Design the foot that holds a satellite receiver's mast on a drone's roof panel. The receiver contains the compass, so the foot must also hold its heading within 3°.

Requirements, with heights from the panel's seat:

- The mast is a tube of 5 mm outside and 3 mm bore. Its lower end stands 2 mm above the seat, and its top at 68 mm.
- The panel has a flat pad 7 mm thick with an 8.3 mm hole. Above the pad runs a groove 12.2 mm wide and 22 mm long, which points fore and aft.
- A cable of six fine wires comes down the mast and must pass on through the panel.
- Below the pad there is room for parts and tools down to −20 mm.
- A careless hand may push the receiver sideways with 10 N, 73 mm above the seat.
- No magnetic material. Rain, 0 to 40 °C.
- 40 a year.

The foot has to clamp, point and pass a cable, all round one axis, so it is a turned piece. Aluminium 6061 is non-magnetic and, anodised, stands the rain.

An M8 × 1 stud goes through the pad and ends 12 mm below the seat, which leaves thread for a 4 mm nut. The flange is 14 mm across, with two flats milled to 12 mm that lie in the groove. Their 0.2 mm of play over 7.2 mm of length lets the foot turn 1.6° at most, inside the 3° allowed.

The mast is bonded into a socket 10 mm deep with 0.05 mm of glue room all round. It stands on a step at 2 mm. Below it a 4 mm bore is wider than the mast's own, so the cable does not catch.

The weakest section is the thread relief, 6.6 mm outside and 4 mm inside. A push of 10 N at 73 mm puts 30 MPa there, far below yield. The cone above the flange sheds water.

The part in CadQuery (millimetres):

```python
"""Mast foot."""

import cadquery as cq

MAST_PAD_D = 20
MAST_STUD = 12
MAST_FLATS = 12
MAST_D = 5
MAST_SEAT = 2
MAST_FOOT_H = 12


MAST_FOOT = [(2, -MAST_STUD), (3.4, -MAST_STUD), (4, 0.6 - MAST_STUD), (4, -2), (3.3, -2), (3.3, 0), (7, 0), (7, 2.5), (4.5, 6), (4.5, MAST_FOOT_H - 0.5), (4, MAST_FOOT_H),
             (MAST_D / 2 + 0.05, MAST_FOOT_H), (MAST_D / 2 + 0.05, MAST_SEAT), (2, MAST_SEAT - 0.3)]  # M8 x 1 below the flange

foot = (
    cq.Workplane("XZ")
    .polyline(MAST_FOOT)
    .close()
    .revolve(360, (0, 0), (0, 1))
    .intersect(cq.Workplane("XY").box(MAST_FLATS, MAST_PAD_D, 2 * (MAST_STUD + MAST_FOOT_H)))
)

result = foot
```
